One spring has two duties in a lens slider: it turns a hinged rack into a lead screw with 1.7 N mm, and pushes it 0.7 N along its 0.98 mm pivot pin against a wall. Seen along the pin from the motor's end, the coil space is 1.4 mm long, from the rack to a post on the carriage, in a trough of 0.855 mm radius. With the pin's axis as datum, a 45° ramp on the carriage supports one end 0.83 mm out at the lower left, and the rack takes the other at an edge 1.15 mm to the right and 1.05 mm below. On overload the rack lifts by up to 6° more; 500,000 are needed a year.

A coil that is both twisted and squeezed does both jobs. It is bent from 0.25 mm stainless spring wire and has a mean diameter of 1.4 mm when fitted, which clears the pin by 0.085 mm all round and the trough by 0.03 mm.

There are 3.58 turns, or 3.8 with the legs' share. The torsion rate is 190,000 × 0.25⁴ / (64 × 1.4 × 3.8) = 2.2 N mm per radian, so a preload of 45° gives 1.7 N mm. Along the pin the rate is about 3.6 N/mm, and 0.2 mm of squeeze gives 0.7 N. The pitch is open, 0.32 mm when fitted, so the turns can close.

The model shows the spring as fitted; bent to that shape, it would press on nothing. It must be wound with 45° less, 1,244° or 3.46 turns, at a mean diameter of 1.4 × 1,289 / 1,244 = 1.45 mm, and with the coil 1.4 + 0.2 = 1.6 mm long over the wire.

The coil is left-handed, and the load winds it tighter. One straight leg of 1.3 mm lies on the ramp; the other, 1.6 mm long, presses on the rack's edge. The wire's inner side sees roughly 1,290 MPa, and 1,290 × 51 / 45 = 1,460 MPa with the rack lifted by 6°, which only hard-drawn wire bears.

The model, in FreeCAD:

```python
"""Rack spring, drawn as fitted: wound up by 45 degrees and squeezed by 0.2 mm from its free shape."""

import FreeCAD as App
import Part
from FreeCAD import Vector
from math import cos, radians, sin

POCKET_FROM = 2.6
SPRING_WIRE, SPRING_R = 0.25, 0.7
SPRING_START = 225
SPRING_WRAP = 1289
FIXED_LEG, MOVING_LEG = 1.3, 1.6  # on the carriage's ramp, and under the edge of the rack's side wall
POST_FROM = 4.0
SPRING_END = SPRING_START - SPRING_WRAP
SPRING_LENGTH = POST_FROM - POCKET_FROM - SPRING_WIRE


def polar(r, angle):
    return r * cos(radians(angle)), r * sin(radians(angle))


def spring_points():
    """Tip of the fixed leg, start and end of the coil, tip of the moving leg. The coil runs along z, from the post toward the motor."""
    start = Vector(*polar(SPRING_R, SPRING_START), 0)
    end = Vector(*polar(SPRING_R, SPRING_END), SPRING_LENGTH)
    return start + Vector(*polar(FIXED_LEG, SPRING_START + 90), 0), start, end, end + Vector(*polar(MOVING_LEG, SPRING_END - 90), 0)


fixed_tip, start, end, moving_tip = spring_points()
coil = Part.makeHelix(SPRING_LENGTH * 360 / SPRING_WRAP, SPRING_LENGTH, SPRING_R, 0, True)
coil.rotate(Vector(0, 0, 0), Vector(0, 0, 1), SPRING_START)
path = Part.Wire([
    Part.makeLine(fixed_tip, start),
    *coil.Edges,
    Part.makeLine(end, moving_tip),
])
profile = Part.Wire(Part.Circle(fixed_tip, start - fixed_tip, SPRING_WIRE / 2).toShape())
spring = path.makePipeShell([profile], True, False, 0)

result = spring
Part.show(result)
```
